When a vacuum pump stops, this hinged arm must drop a rubber head onto the oil jet, and when it runs, swirling oil must lift the arm 6° to a stop. The arm swings on a 5 mm shoulder, 10 mm long, standing out of the rear cover; from that axis the jet's 1.8 mm seat is 22 mm across, 1.05 mm up and 5 mm out, the head is 1.5 mm thick with a neck 3 mm across and 1 mm long, and a 4 mm stop pin lies 43.2 mm across and 10.1 mm up. The impeller, 22 mm across and 23.5 mm up, turns at 1,400 rpm, sweeps a 23.8 mm radius from 13 to 23 mm out and drives oil upward on the far side; the tank's walls are 67 mm across and 27 mm out; suction holds the head with 0.25 N, in 80 °C oil; 3,000 a year.

Oil has to open this valve and weight has to close it, so the arm is light and has its area far from the hinge. It is one piece of 1 mm stainless 304, laser cut, with one end curled 270° round the pivot at 5.1 mm inside. The curl's opening is narrower than the shoulder, so the arm cannot jump off.

The strip is 9.5 mm wide. That leaves 0.5 mm of end play on the shoulder and about 3 mm to the impeller. The head snaps into a 3 mm hole 22 mm from the pivot, where 6° gives 2.3 mm of lift.

Beside the impeller the strip widens to a 19 x 25 mm paddle, which starts 43 mm from the pivot and passes the blades by 1.8 mm when lifted. To open, it needs (0.25 N x 22 + 0.07 N x 33) / 52.5 = 0.15 N. Whether the swirl gives that is to be tested.

The model, in build123d:

```python
"""Valve arm. Swirling oil lifts the paddle, and the head with it; at rest the arm falls and shuts the nozzle.

The origin lies on the pivot's axis at the strip's inner edge, 0.25 mm off the rear cover when the end play is shared;
x is across, y up and z out of the cover. NOZZLE and PIVOT are places from the axis of the pump's shaft.
"""

from build123d import *

SHEET_T = 1
NOZZLE = (0, -26)
LAND_Y = 3.6
HEAD_T = 1.5
HEAD_STEM = 3
KNUCKLE_R = 2.55
KNUCKLE_TURN = 270
ARM_L = 62
ARM_STRIP = 9.5
PADDLE = (19, 25)
ARM_Y = NOZZLE[1] + LAND_Y + HEAD_T
PIVOT = (-22, ARM_Y - KNUCKLE_R)


def arm_outline():
    with BuildSketch() as outline:
        Rectangle(ARM_L, ARM_STRIP, align=Align.MIN)
        with Locations((ARM_L, 0)):
            Rectangle(*PADDLE, align=(Align.MAX, Align.MIN))
        with Locations((NOZZLE[0] - PIVOT[0], ARM_STRIP / 2)):
            Circle(HEAD_STEM / 2, mode=Mode.SUBTRACT)
    return outline.sketch


with BuildPart() as arm:
    extrude(Plane.XZ.offset(-KNUCKLE_R) * arm_outline(), -SHEET_T)
    revolve(arm.faces().sort_by(Axis.X)[0], Axis.Z, KNUCKLE_TURN)

result = arm.part
```
